A tracked vehicle's drive shaft runs past the rear end of its side beam. This part carries the shaft's outer bearing there. The datum is the shaft's axis, x forward, z up.

- Bearing unit: flange 117 square, four M12 screws on a 92 square, the bearing's middle 19 out from the face it is bolted to. The 35 mm shaft passes through with a spacer 44 across.
- Beam: a flat steel side from x 178 forward, z −131 to −7. Above that it rounds away at radius 14 to the beam's top, z 7.
- An M20 wheel axle crosses at x 228, z −118 and must come out downward.
- Eight M8 socket screws on a 115 circle, the first at 22.5°, sit behind this part. A 6 mm key must reach them through it.
- The track passes round the shaft at a radius of 102.
- Bearing load: 5.0 kN along x, with 2.3 kN vertical when the tail lands on a kerb.
- Outdoors, in mud; 300 a year.

A flat plate on the beam's side takes these loads nearly edge-on: laser-cut S235, 8 mm thick, welded on.

It overlaps the beam from x 178 to 372. A 39 mm square window in the overlap takes a fillet weld round its inside as well as the edge welds. The plate's top edge stands 6 above the beam's flat, where the rounding has fallen back 1.35; the weld there bridges that gap.

The weakest place is where the beam begins, 130 mm deep. The vertical load bends it by 2.3 × 178 = 410 N m, the pull by 5.0 × 66 = 330: 33 MPa on 22,500 mm³, and 5 direct. The pull also acts 23 mm outside the plate's middle and bends it sideways by 115 N m, at most 83 MPa more. S235 bears the sum.

Round the shaft the outline is an arc of radius 92. It backs the flange's corners, which reach 78, and stays 10 inside the track. The 50 mm bore clears the spacer by 3 all round. Eight 9 mm holes let the key through, and an open notch 20.5 wide frees the axle.

CAD program (FreeCAD, mm):

```python
"""Bearing plate, drawn lying flat: the shaft's axis is the origin, x runs forward, y is the brief's z, and the thickness runs along z.
Heights in the constants are from the floor, with the shaft at 213."""

import math
import FreeCAD as App
import Part
from FreeCAD import Vector

ENDS = (-1, 1)  # either way from a middle
SPROCKET_Z = 213
ROLLER_XS = (228, 528, 828)
ROLLER_Z = 95
BEAM_X0 = 178
BEAM_TOP = 220
BEAM_H = 138
AXLE_NOTCH = 20.5
PLATE_T, PLATE_R, PLATE_X1, PLATE_TOP, PLATE_KNEE_X = 8, 92, 372, 212, 126
PLUG_X, PLUG_Z, PLUG_W = 319, 172, 39  # square window, welded round its inside
SHAFT_HOLE = 50
REDUCER_PCD = 115
UCF_E = 92  # bolt spacing
WASHER = {8: (8.4, 16, 1.6), 12: (13, 24, 2.5), 16: (17, 30, 3), 20: (21, 37, 3)}
BEAM_BOTTOM = BEAM_TOP - BEAM_H


def polar(r, angle):
    return Vector(r * math.cos(math.radians(angle)), r * math.sin(math.radians(angle)), 0)


def grid(dx, dy):
    return [Vector(i * dx / 2, j * dy / 2, 0) for i in ENDS for j in ENDS]


def tangent(centre, r, point, way):
    """Where a line from a point touches a circle; way picks one of the two."""
    gap = point - centre
    angle = math.atan2(gap.y, gap.x) + way * math.acos(r / gap.Length)
    return centre + polar(r, math.degrees(angle))


def axle_notch(x, z, way):
    """Open notch for a roller axle, running out along way from its centre."""
    length = 2 * AXLE_NOTCH
    corner = Vector(x - AXLE_NOTCH / 2, min(z, z + way * length), 0)
    slot = Part.makeBox(AXLE_NOTCH, length, PLATE_T, corner)
    end = Part.makeCylinder(AXLE_NOTCH / 2, PLATE_T, Vector(x, z, 0))
    return slot.fuse(end).removeSplitter()


def reducer_bolts():
    return [polar(REDUCER_PCD / 2, 22.5 + 45 * k) for k in range(8)]


MOUNT_HOLE = 9
bore = SHAFT_HOLE
bolts = grid(UCF_E, UCF_E)

top, bottom = PLATE_TOP - SPROCKET_Z, BEAM_BOTTOM - SPROCKET_Z
beam_corner, knee = Vector(BEAM_X0, top, 0), Vector(PLATE_KNEE_X, bottom, 0)
upper, lower = tangent(Vector(0, 0, 0), PLATE_R, beam_corner, 1), tangent(Vector(0, 0, 0), PLATE_R, knee, -1)

sides = Part.makePolygon([lower, knee, Vector(PLATE_X1, bottom, 0), Vector(PLATE_X1, top, 0), beam_corner, upper])
nose = Part.Arc(upper, Vector(-PLATE_R, 0, 0), lower).toShape()
plate = Part.Face(Part.Wire(sides.Edges + [nose])).extrude(Vector(0, 0, PLATE_T))

holes = [Part.makeCylinder(bore / 2, PLATE_T)]
for at in reducer_bolts():
    holes.append(Part.makeCylinder(MOUNT_HOLE / 2, PLATE_T, at))  # for the key to the screws behind
for at in bolts:
    holes.append(Part.makeCylinder(WASHER[12][0] / 2, PLATE_T, at))

window = Part.makeBox(PLUG_W, PLUG_W, PLATE_T, Vector(PLUG_X - PLUG_W / 2, PLUG_Z - SPROCKET_Z - PLUG_W / 2, 0))
holes.append(window.makeFillet(2, [e for e in window.Edges if e.BoundBox.ZLength > PLATE_T / 2]))
holes.append(axle_notch(ROLLER_XS[0], ROLLER_Z - SPROCKET_Z, -1))

result = plate.cut(holes)
Part.show(result)
```
